This part closes the open floor of a robot's ankle servo and carries the foot; from the output axis at the case's top (z up, x toward the near end) the case spans x -30.3 to 10.1, is 20 mm wide and ends at z = -34, where it is open between 1.5 mm walls and four 5 mm square corner posts, for a lip up to 1.2 mm high, with M2 x 30 case screws at x -27.8 and 7.6, y ±7.5, whose threads lie between z -12.5 and -5.5, and an ear with its underside at z = -10, holes at x -34.1, y ±5, and its tip at x -37.4. A fork swings 90 degrees each way round the near end, with 16 mm inner radius beside this part and its second cheek's inner face at z = -44, on a pin with a 6 mm spigot in line with the output. The foot's 17 mm square clip plate (2.8 mm high, 45 degree flanks 1.6 mm high, 10 mm recess 0.6 mm deep), centred at z = -22, slides on from the output side, which faces outboard, with the foot's shell 12 mm from the plate's middle along y (toward +y on a left leg, -y on a right one) and its heel 14.3 mm from it on the other side; joints can jam at 1.9 N m, a step adds 15.7 N, and we need 80 a year.

The foot has to slide past the servo's ear, and that sets the end face. At x = -41.8 the plate's top passes the ear's tip with 1.6 mm to spare.

- The part is an angle: a 6 mm back under the case and an end wall under the ear. A lip locates the case as its own cover did.
- Screw heads sit at z = -37, so the M2 screws bite 5.5 mm.
- The back's near corners lie 14.7 mm from the axis, inside the fork's 16 mm.
- The channel runs sideways. The angle is 21 mm wide, but cheeks widen it to 23.4 mm there, leaving 3 mm beside the plate's room and 0.3 mm to the foot's shell.
- The channel's tongue is turned so that its slot starts below the ear screws' holes. The other way round, only 1 mm would remain between them.

It is printed in ABS on its side at 60% infill, so that angle and tongue bend along the layers. The pin's seat is reamed for a press fit.

The model, in CadQuery:

```python
"""Ankle holder. Its socket opens outboard, so that the foot slides on and off sideways, between its own shell and heel."""

import math
import cadquery as cq

PLAY = 0.2  # between printed faces that slide together
CLIP_H = 3  # depth of a socket
PLATE = 17
PLATE_EDGE = 1.2
UNDERCUT = 1.6  # the 45 degree flank
NECK = PLATE - 2 * UNDERCUT
LIP_LAND = 0.4  # a socket's lips end blunt
SOCKET_HALF = PLATE / 2 + PLAY
SOCKET_FLARE = 2.2  # of each lip, at the mouth
PAD_AT, PAD_L, PAD_RAMP = 5.5, 3, 1.2
DIMPLE_D, DIMPLE_H, DIMPLE_SLOPE = 10, 0.6, 30  # the round recess in each plate
TONGUE_W, TONGUE_ROOT_T, TONGUE_TIP_T, TONGUE_GAP, TONGUE_ROOM = 7, 2, 1, 1.2, 2.5
KNOB_D, KNOB_PRESS = 1, 0.25  # it is drawn free, and is pressed back so far by the seated plate
CUBE = 24
SERVO_L, SERVO_W = 40.4, 20
SERVO_NOSE = 10.1  # output axis to the nearer end
SERVO_TAIL = SERVO_L - SERVO_NOSE
SERVO_H = 34
SERVO_WALL = 1.5
SERVO_POST = 5
EAR_Z = -10
EAR_HOLES = [(-34.1, y) for y in (-5, 5)]
CASE_SCREWS = [(x, y) for x in (2.5 - SERVO_TAIL, SERVO_NOSE - 2.5) for y in (-7.5, 7.5)]
CASE_SCREW_SEAT = -37
HOLDER_W = 21
HOLDER_LIP, HOLDER_TRAY = 1, 1  # as on the floor cover: a lip that locates the case, and room under the driver board
HOLDER_SOCKET_Z = -22
LEVER_HOLDER_BACK = 6
ANKLE_HOLDER_END, ANKLE_SOCKET_W = 41.8, 23.4  # its socket runs sideways, clear of the servo's ear
PIN_D = 6


def block(x, y, z):
    """A box between the given pairs of coordinates."""
    (x0, x1), (y0, y1), (z0, z1) = sorted(x), sorted(y), sorted(z)
    return cq.Workplane(origin=(x0, y0, z0)).box(x1 - x0, y1 - y0, z1 - z0, centered=False)


def mirrored(half):
    """A closed outline from its points on the +y side."""
    return [*((x, -y) for x, y in half), *reversed(half)]


ANKLE_SOCKET = cq.Location(cq.Plane((-ANKLE_HOLDER_END, 0, HOLDER_SOCKET_Z), xDir=(0, 0, 1), normal=(-1, 0, 0)))


def slope_run(height):
    return height / math.tan(math.radians(DIMPLE_SLOPE))


def clip_channel(mouth, end):
    """The room of a female clip under z = 0; the plate slides in from the face at x = mouth."""
    lip = NECK / 2 + PLAY + LIP_LAND
    half = [(SOCKET_HALF, -CLIP_H), (SOCKET_HALF, -UNDERCUT), (lip, -LIP_LAND), (lip, 0)]
    room = (
        cq.Workplane("YZ", origin=(-end, 0, 0))
        .polyline([*half, *((-y, z) for y, z in reversed(half))])
        .close()
        .extrude(end + mouth + 1)
    )
    for side in (-1, 1):
        crest, foot = side * (lip - PLAY), side * (lip + PLAY)
        for x in (-PAD_AT, PAD_AT):
            outline = [
                (x - PAD_L / 2, crest),
                (x + PAD_L / 2, crest),
                (x + PAD_L / 2 + 2 * PAD_RAMP, foot),
                (x - PAD_L / 2 - 2 * PAD_RAMP, foot),
            ]
            wire = cq.Wire.makePolygon([cq.Vector(px, py, -LIP_LAND) for px, py in outline], close=True)
            room = room.cut(cq.Solid.extrudeLinear(wire, [], cq.Vector(0, side * UNDERCUT, -UNDERCUT)))
    flare = (
        cq.Workplane()
        .polyline(mirrored([(mouth - SOCKET_FLARE - 1, lip - 1), (mouth, lip + SOCKET_FLARE), (mouth + 1, lip + SOCKET_FLARE)]))
        .close()
        .extrude(-CLIP_H)
    )
    return room.union(flare)


def clip_socket(mouth, turn=0):
    """A channel with a tongue in its floor. The tongue's root lies toward the mouth, unless it is turned."""
    knob_h = CLIP_H - UNDERCUT - PLATE_EDGE + DIMPLE_H + KNOB_PRESS
    knob_r = KNOB_D / 2 + slope_run(knob_h)
    knob_x = slope_run(DIMPLE_H) + KNOB_D / 2 - DIMPLE_D / 2
    root, tip, half = PLATE / 2 - knob_x, -knob_r - PLAY, TONGUE_W / 2
    tongue = (
        cq.Workplane("XZ")
        .polyline([(tip, 0), (tip, -TONGUE_TIP_T), (0, -TONGUE_TIP_T), (root, -TONGUE_ROOT_T), (root, 0)])
        .close()
        .extrude(half, both=True)
    )
    # from the knob, on the floor
    slot = block((tip - TONGUE_GAP, root), (-half - TONGUE_GAP, half + TONGUE_GAP), (-TONGUE_ROOM, TONGUE_TIP_T)).cut(tongue)
    knob = cq.Workplane(obj=cq.Solid.makeCone(knob_r, KNOB_D / 2, knob_h))
    at = (knob_x, 0, -CLIP_H)
    return (
        clip_channel(mouth, PLATE / 2)
        .union(slot.rotate((0, 0, 0), (0, 0, 1), turn).translate(at))
        .cut(knob.translate(at))
    )


def pilot(d, depth, points, z):
    """The pilot holes for tapping screws, below the given height."""
    return cq.Workplane(origin=(0, 0, z)).pushPoints(points).circle(round(0.4 * d, 2)).extrude(-depth)


def servo_mouth(z, height, inset=0):
    """The opening of the middle section, between its four screw posts."""
    length, width = SERVO_L - 2 * inset, SERVO_W - 2 * inset
    middle = cq.Workplane(origin=(SERVO_NOSE - SERVO_L / 2, 0, z))
    long = middle.rect(length - 2 * SERVO_WALL, width - 2 * SERVO_POST).extrude(height)
    wide = middle.rect(length - 2 * SERVO_POST, width - 2 * SERVO_WALL).extrude(height)
    return long.union(wide)


def holder(end, back):
    """An angle that takes the place of the servo's floor cover, on the four case screws, and carries its ear."""
    rear = -SERVO_H - back
    nose, tail = SERVO_NOSE + PLAY, -SERVO_TAIL - PLAY
    angle = (
        cq.Workplane("XZ")
        .polyline([(-end, rear), (nose, rear), (nose, -SERVO_H), (tail, -SERVO_H), (tail, EAR_Z), (-end, EAR_Z)])
        .close()
        .extrude(HOLDER_W / 2, both=True)
        .edges("|Y")
        .edges("<X")
        .edges("<Z")
        .fillet(3)
        .faces("|Y")
        .edges("<X or <Z or %CIRCLE")
        .chamfer(0.6)
        .union(servo_mouth(-SERVO_H, HOLDER_LIP, PLAY))
        .cut(servo_mouth(-SERVO_H - HOLDER_TRAY, HOLDER_TRAY + HOLDER_LIP, PLAY + HOLDER_LIP))
    )
    for x, y in CASE_SCREWS:  # pockets for the heads of the case screws, open to the sides
        pocket = (
            cq.Workplane(origin=(x + 1 if x > 0 else x, y + math.copysign(1.5, y), CASE_SCREW_SEAT))
            .rect(6.6 if x > 0 else 4.6, 7.6)
            .extrude(-back)
            .edges("|Z")
            .fillet(2.2)
        )
        angle = angle.cut(pocket)
    screws = cq.Workplane(origin=(0, 0, -SERVO_H)).pushPoints(CASE_SCREWS).circle(1.2).extrude(-back)
    return angle.cut(screws).cut(pilot(2.9, 7.5, EAR_HOLES, EAR_Z))


def pivot_holder(end):
    """A holder with a seat for the pivot pin, in line with the output, and an oval recess in its back."""
    recess = (
        cq.Workplane(origin=(EAR_HOLES[0][0], 0, -SERVO_H - LEVER_HOLDER_BACK))
        .slot2D(10, 4, 90)
        .extrude(1.5)
    )
    return (
        holder(end, LEVER_HOLDER_BACK)
        .faces("<Z")
        .workplane(origin=(0, 0, 0))
        .cskHole(PIN_D, PIN_D + 0.6, 90, LEVER_HOLDER_BACK)
        .cut(recess)
    )


# cheeks behind the socket's lips
shoulder = 2 * CLIP_H - ANKLE_HOLDER_END
cheeks = (
    cq.Workplane(origin=(0, 0, EAR_Z))
    .polyline(mirrored([(-ANKLE_HOLDER_END, ANKLE_SOCKET_W / 2), (shoulder, ANKLE_SOCKET_W / 2), (shoulder + 2, HOLDER_W / 2 - 0.2)]))
    .close()
    .extrude(-CUBE)
    .cut(block((1 - ANKLE_HOLDER_END, 0), (2 - HOLDER_W / 2, HOLDER_W / 2 - 2), (EAR_Z - CUBE, EAR_Z)))
)

# its tongue is turned away from the ear screws
socket = clip_socket(EAR_Z - HOLDER_SOCKET_Z, turn=180).val().moved(ANKLE_SOCKET)

result = pivot_holder(ANKLE_HOLDER_END).union(cheeks).cut(socket)
```
